This body carries oxygen at up to 1 MPa and 5 to 50 °C through a flow controller, from x = 38.1 to x = -38.1 mm, on an axis 12.7 above its underside's centre; 2,000 are needed a year. On that axis it takes a 9/16-18 inlet stud 11.7 long with a 14 x 1.5 O-ring, a flow divider (12.8 collar, 11.9 body seating at x = 10.2 with a 9.5 x 1.5 O-ring, then 8.8, with tubes to x = -16.8) and a 12.2 outlet neck. Its top, at z = 25.4, takes an M6 valve seat with a 9.5 head and 6 x 1 O-ring at x = -23.9, inside a 16 mm chamber sealed by a 20 x 1.5 O-ring with M3 screws on 17 x 26, and, about x = 14.4, two 4.9 mm sensor collars 18 apart on 3 x 1 O-rings with M3 screws on 20 x 29, while two M4 panel screws enter below at (-34.5, -9) and (34.5, 9). Over the top go the valve's housing, 28.4 long and flush with the outlet end, and the sensor's drawn cover, 47.4 long and flush with the inlet end, both 39.5 deep.

Oxygen and pressure call for 316L, milled from bar and electropolished. All passages are straight drillings. The inlet bore steps down from the thread through 12.9, 12 and 9.6 to 6 mm, so the divider slides in from one end and lands on the 12 to 9.6 step. A short cone leads its O-ring into the 12 mm bore.

The 6 mm bore meets the seat's hole from below. Gas rises through the seat and drops through a 3 mm hole to the outlet. That hole is 6.4 mm off the seat's axis: it clears the 9.5 mm head by 0.15 mm and still lies inside the 16 mm chamber.

Glands are 1.15 mm deep for the 1.5 mm cords and 0.75 for the 1 mm cords, a squeeze of 23 to 25%. The sensor's recesses are 1 mm deeper, to take the collars. The panel holes are blind and stay 1.5 mm clear of the inlet thread.

The part in CadQuery (millimetres):

```python
"""Base block."""

import math
import cadquery as cq

M3, M4, M6 = (3, 0.5, 2.5), (4, 0.7, 3.3), (6, 1, 5)
UNF_9_16 = (14.29, 1.411, 12.9)
EDGE = 0.3
GLAND_1, GLAND_15 = 0.75, 1.15  # gland depths for O-ring cords of 1 and 1.5
GROOVE_15 = 2
LEAD_IN = 0.7
BLOCK_L, BLOCK_H = 76.2, 25.4
BLOCK_W = 39.5  # also the depth of housing and cover; the press needs so much to draw the cover's height
AXIS_Z = 12.7
FOOT_HOLES = [(-34.5, -9), (34.5, 9)]  # MFC foot, two M4
FOOT_TAP, FOOT_DRILL = 6, 8.1
SCREW_TAP, SCREW_DRILL = 9, 10.5  # for the valve and sensor screws
INLET_GLAND_D, INLET_TAP = 17.5, 11.2
HEAD_DEPTH, SEAL_BORE, TAIL_BORE, TAIL_DEPTH = 21, 12, 9.6, 57  # take the bypass
FEED_D, FEED_DEPTH = 6, 63  # from the bypass to the seat
SEAT_GLAND_D, SEAT_TAP = 8.4, 7.6
DROP_D, DROP_OFFSET = 3, 6.4  # from the valve chamber to the outlet
FLANGE_GROOVE_D = 21.5  # middle of the groove
SOCKET_DEPTH = 2  # takes the outlet's neck and is fused to its foot; the drill's cone leaves no slit behind it
SAMPLE_D, SAMPLE_PITCH = 1.5, 18  # to and from the sensor
PORT_D = 4.6
NOSE_D = 12.2
STUD_L = 11.7
HOLDER_D = 12.8
HOLDER_HEAD = 16
HOLDER_PLAY = 0.2
HOUSING_L = 28.4
VALVE_X = (HOUSING_L - BLOCK_L) / 2
FLANGE_SCREWS = (17, 26)
COVER_L = 47.4
COVER_X = (BLOCK_L - COVER_L) / 2
BASE_SCREWS = (20, 29)
RECESS_D = 5
COLLAR_T = 1
SEAL_DEPTH = STUD_L + HOLDER_PLAY + HOLDER_HEAD
DROP_X = VALVE_X - DROP_OFFSET
OUTLET_DEPTH = BLOCK_L / 2 + DROP_X + 1


def point_length(diameter):
    """Length of the point of a 140 degree drill."""
    return diameter / 2 * math.tan(math.radians(20))


def drilled_hole(diameter, depth):
    """Ends in the point of a 140 degree drill."""
    return (
        cq.Workplane("XZ")
        .polyline([(0, 0), (diameter / 2, 0), (diameter / 2, -depth), (0, -depth - point_length(diameter))])
        .close()
        .revolve(360, (0, 0, 0), (0, 1, 0))
    )


def tapped_hole(thread, tap_depth, drill_depth):
    return drilled_hole(thread[2], drill_depth).union(
        cq.Workplane("XY").circle(thread[0] / 2).extrude(-tap_depth)
    )


block = (
    cq.Workplane("XY")
    .box(BLOCK_L, BLOCK_W, BLOCK_H, centered=(True, True, False))
    .edges("|Z").fillet(2 * EDGE)
    .faces("|Z").edges().chamfer(EDGE)
)

# inlet, bypass and feed
inlet = (
    cq.Workplane("XY", origin=(BLOCK_L / 2, 0, AXIS_Z))
    .polyline([
        (0, 0),
        (0, INLET_GLAND_D / 2),
        (-GLAND_15, INLET_GLAND_D / 2),
        (-GLAND_15, UNF_9_16[0] / 2),
        (-INLET_TAP, UNF_9_16[0] / 2),
        (-INLET_TAP, UNF_9_16[2] / 2),
        (-HEAD_DEPTH, UNF_9_16[2] / 2),
        (-HEAD_DEPTH, HOLDER_D / 2),
        (-HEAD_DEPTH - LEAD_IN, SEAL_BORE / 2),
        (-SEAL_DEPTH, SEAL_BORE / 2),
        (-SEAL_DEPTH, TAIL_BORE / 2),
        (-TAIL_DEPTH, TAIL_BORE / 2),
        (-TAIL_DEPTH, FEED_D / 2),
        (-FEED_DEPTH, FEED_D / 2),
        (-FEED_DEPTH - point_length(FEED_D), 0),
    ])
    .close()
    .revolve(360, (0, 0, 0), (1, 0, 0))
)
block = block.cut(inlet)

# outlet
outlet = (
    cq.Workplane("XY", origin=(-BLOCK_L / 2, 0, AXIS_Z))
    .polyline([
        (0, 0),
        (0, NOSE_D / 2),
        (SOCKET_DEPTH, NOSE_D / 2),
        (SOCKET_DEPTH + point_length(NOSE_D - PORT_D), PORT_D / 2),
        (OUTLET_DEPTH, PORT_D / 2),
        (OUTLET_DEPTH + point_length(PORT_D), 0),
    ])
    .close()
    .revolve(360, (0, 0, 0), (1, 0, 0))
)
block = block.cut(outlet)
block = block.cut(drilled_hole(DROP_D, BLOCK_H - AXIS_Z).translate((DROP_X, 0, BLOCK_H)))

# valve seat and flange
valve_top = cq.Workplane("XY", origin=(VALVE_X, 0, BLOCK_H))
block = block.cut(valve_top.circle(SEAT_GLAND_D / 2).extrude(-GLAND_1))
block = block.cut(tapped_hole(M6, SEAT_TAP, BLOCK_H - AXIS_Z).translate((VALVE_X, 0, BLOCK_H)))
block = block.cut(
    valve_top
    .circle((FLANGE_GROOVE_D + GROOVE_15) / 2)
    .circle((FLANGE_GROOVE_D - GROOVE_15) / 2)
    .extrude(-GLAND_15)
)

# sensor
sample_points = [(-SAMPLE_PITCH / 2, 0), (SAMPLE_PITCH / 2, 0)]
cover_top = cq.Workplane("XY", origin=(COVER_X, 0, BLOCK_H))
block = block.cut(cover_top.pushPoints(sample_points).circle(RECESS_D / 2).extrude(-COLLAR_T - GLAND_1))
block = block.cut(cover_top.pushPoints(sample_points).circle(SAMPLE_D / 2).extrude(AXIS_Z - BLOCK_H))

# valve and sensor screws
screw_hole = tapped_hole(M3, SCREW_TAP, SCREW_DRILL).val()
for top, pitches in ((valve_top, FLANGE_SCREWS), (cover_top, BASE_SCREWS)):
    block = block.cut(top.rarray(*pitches, 2, 2).eachpoint(lambda loc: screw_hole.moved(loc), True))

# foot holes, flat-bottomed, from below
foot = cq.Workplane("XY").pushPoints(FOOT_HOLES)
block = block.cut(foot.circle(M4[0] / 2).extrude(FOOT_TAP))
block = block.cut(foot.circle(M4[2] / 2).extrude(FOOT_DRILL))

result = block
```
